Users set time and speed on a centrifuge with two dials, and press one of them to start. This part is what they hold, often in gloves.

All heights are from the control board's top face.
- It sits on an encoder shaft of 6 mm with a flat 1.5 mm deep; the tip is at 25.
- The encoder's bush, 7 mm across, ends at 11.5.
- The panel has a round hole of 34 mm. Its curved front face lies between 17 and 22 there, its back face nowhere below 14.5.
- Turning takes 15 N·mm at each detent; pressing takes 4 N over 0.5 mm.
- It must not come off when pulled from the front. Board and dials are fitted from behind the panel.
- Wiped with 70% ethanol.

The product has two, so 6,000 are made a year.

Since the board goes in from behind, the knob can be wider at the back than the panel's hole. A flange of 36 mm behind the 34 mm hole keeps it on its shaft, and needs no screw or clip. The flange's front stands at 13.5, clear of the panel, and the lower edge at 12, so the 0.5 mm press ends just as it reaches the level of the bush.

The body is 33 mm across, tapering to 29, and stands 10 mm or more proud of the panel. At that radius a detent takes about 1 N at the fingers. Twenty-four flutes help gloves to grip.

It is moulded in ABS as a shell with walls of about 2 mm. Inside, a boss grips the last 6 mm of the shaft in a D-shaped bore, 0.08 mm under size for a light press fit. The boss is cored above the shaft, so the top sinks less. Some sink remains: the boss's wall is still 2.3 to 3.5 mm thick where it meets the top, and a top of about 2.5 mm hides only some 1.5 mm. A shallow mark is likely to show there; a matt texture on the top makes it less plain.

The part in build123d (millimetres):

```python
"""Knob. z = 0 lies 16 above the control board's top face."""

from build123d import *

KNOB_D = 33
KNOB_TOP_D = 29
KNOB_Z = (-4, 17)
KNOB_SEAT = 6
CATCH = 1.5
CONTROL_Z = -16
ENCODER_D = 6
ENCODER_FLAT = 1.5
ENCODER_H = 25
UP = (Align.CENTER, Align.CENTER, Align.MIN)


def d_shape(d, flat):
    with BuildSketch(mode=Mode.PRIVATE) as shape:
        Circle(d / 2)
        split(bisect_by=Plane.XZ.offset(flat - d / 2))
    return shape.sketch


(low, top), r, top_r, wall = KNOB_Z, KNOB_D / 2, KNOB_TOP_D / 2, 2
shaft_end = CONTROL_Z + ENCODER_H
with BuildPart() as knob:
    with BuildSketch(Plane.XZ):
        with BuildLine():
            Polyline((top_r - 1.5, top - 1), (top_r + 0.3, top - 3), (r, low + CATCH), (r + CATCH, low + CATCH), (r + CATCH, low), (r - wall, low),
                     (top_r - wall + 0.3, top - 3.5), (0, top - 2.5), (0, top))
            TangentArc((0, top), (top_r - 1.5, top - 1), tangent=(1, 0))
        make_face()
    revolve(axis=Axis.Z)
    with PolarLocations(r + 0.4, 24, start_angle=7.5), Locations(Pos(Z=low + CATCH + 0.2) * Rot(Y=-6)):  # grip flutes
        Cone(0.5, 1, top - low, align=UP, mode=Mode.SUBTRACT)
    with Locations((0, 0, shaft_end - KNOB_SEAT)):
        Cone(4.5, 4.8, top - 2 - shaft_end + KNOB_SEAT, align=UP)
    with BuildSketch(Plane.XY.offset(low)):  # D shaft of 6
        add(d_shape(ENCODER_D - 0.08, ENCODER_FLAT))
    extrude(amount=shaft_end - low, mode=Mode.SUBTRACT)
    with Locations((0, 0, shaft_end)):
        with Locations((0, -0.6)):
            Cone(2, 1.9, top - 2.5 - shaft_end, align=UP, mode=Mode.SUBTRACT)

result = knob.part
```
